Service staff must be able to take this top cover off a robot's forearm without dismantling the elbow, whose 30 mm stem passes down through it and whose disc, 36.5 mm in radius, stays over it at z 29. With x from the elbow axis and z from the seam with the lower cover, which also closes the rear behind x 0, the frame fills radii of 33.9 mm at the elbow and 26.9 mm at the wrist, 205 mm away, and has a deck at z 6 with screw holes at x 82, y ±22 and x 178, y ±21, between a 36 mm wide board and ribs 52 mm apart. A motor's 22 mm encoder reaches z 25 at x 47.6, give or take 2 mm, an 82 × 8 × 1.5 mm light strip belongs over the board's lamps at x 118, hands push with up to 20 N when teaching, ethanol is used for wiping, and 150 covers are needed a year.

The elbow's disc prevents lifting, so the cover is open at the rear. It ends at x 0 with a half-round notch of 15.5 mm radius about the stem, slides forward from under the disc and then lifts off. I cast it in polyurethane in a soft tool, for 150 a year, and paint it.

Its roof peaks at z 28.5, 0.5 mm under the disc, and falls towards the wrist on a 1,350 mm radius. The 1.8 mm wall leaves at least 0.3 mm over the encoder and round the frame.

Four 7 mm bosses stand on the deck and take tapping screws from below. As the cover slides, the rear pair runs in the 8 mm lanes between board and ribs. Their holes are 7.5 mm deep, which still leaves 2.5 mm below the surface at the low front pair.

The light strip lies on a ledge round a 5 mm wide window, tilted 5° to follow the roof.

CAD program (FreeCAD, mm):

```python
"""Fore cover."""

import math
import FreeCAD as App
import Part
from FreeCAD import Vector

FORE_L = 205
FORE_R = 36
WRIST_R = 29
FORE_WALL = 1.8
FORE_DECK = 6
FORE_POSTS = [(x, side * y) for x, y in ((82, 22), (178, 21)) for side in (-1, 1)]
STRIP = App.Placement(Vector(118, 0, 22.5), App.Rotation(Vector(0, 1, 0), 5))


def polar(r, *angles):
    return [Vector(r * math.cos(math.radians(a)), r * math.sin(math.radians(a)), 0) for a in angles]


def posts(points, d, start, end):
    return [Part.makeCylinder(d / 2, end - start, Vector(x, y, start)) for x, y in points]


def slot(d, play, z0, z1):
    body = link(d / 2, d / 2, play).extrude(Vector(0, 0, z1 - z0))
    body.translate(Vector(-play / 2, 0, z0))
    return body.transformed(STRIP.toMatrix())


def link(r1, r2, length):
    """The outline round a circle at the origin and one further along x."""
    turn = math.degrees(math.acos((r1 - r2) / length))
    near = polar(r1, turn, 180, -turn)
    far = [p + Vector(length, 0, 0) for p in polar(r2, -turn, 0, turn)]
    return Part.Face(Part.Wire([
        Part.Arc(*near).toShape(),
        Part.makeLine(near[2], far[0]),
        Part.Arc(*far).toShape(),
        Part.makeLine(far[2], near[0]),
    ]))


def crown(x, y, z, along, across):
    """All that lies under a roof with its top at (x, y, z), curved by one radius along x and another across."""
    sag = 90**2 / (2 * across)
    start = Vector(0, -90, along - sag)
    end = Vector(0, 90, along - sag)
    bow = Part.BezierCurve()
    bow.setPoles([start, Vector(0, 0, along + sag), end])
    sides = Part.makePolygon([end, Vector(0, 90, along - 100), Vector(0, -90, along - 100), start])
    profile = Part.Face(Part.Wire([bow.toShape()] + sides.Edges))
    roof = profile.revolve(Vector(0, 0, 0), Vector(0, 1, 0), 60)
    place = App.Placement(Vector(x, y, z - along), App.Rotation(Vector(0, 1, 0), -30))
    return roof.transformed(place.toMatrix())


def fore_outline(inset):
    return link(FORE_R - inset, WRIST_R - inset, FORE_L)


def fore_hood(inset):
    hood = fore_outline(inset).extrude(Vector(0, 0, 30))
    hood = hood.common(crown(0, 0, 28.5 - inset, 1350, 400))
    if not inset:
        # only the edges round the roof lie wholly above the base
        hood = hood.makeFillet(2, [e for e in hood.Edges if e.BoundBox.ZMin > 1])
    return hood


room = fore_hood(FORE_WALL).cut(posts(FORE_POSTS, 7, FORE_DECK, 30))

cover = fore_hood(0).cut(room)
cover = cover.cut(posts(FORE_POSTS, 2.3, FORE_DECK, FORE_DECK + 7.5))
cover = cover.cut(Part.makeBox(FORE_R + 1, 2 * FORE_R + 2, 32, Vector(-FORE_R - 1, -FORE_R - 1, -1)))
cover = cover.cut(posts([(0, 0)], 31, 0, 30))

# the light strip lies on a ledge
cover = cover.fuse(slot(12, 74, -1.6, 1)).removeSplitter()
cover = cover.cut(slot(8.4, 74, 0, 3))
cover = cover.cut(slot(5, 74, -3, 3))

result = cover.removeSplitter()
Part.show(result)
```
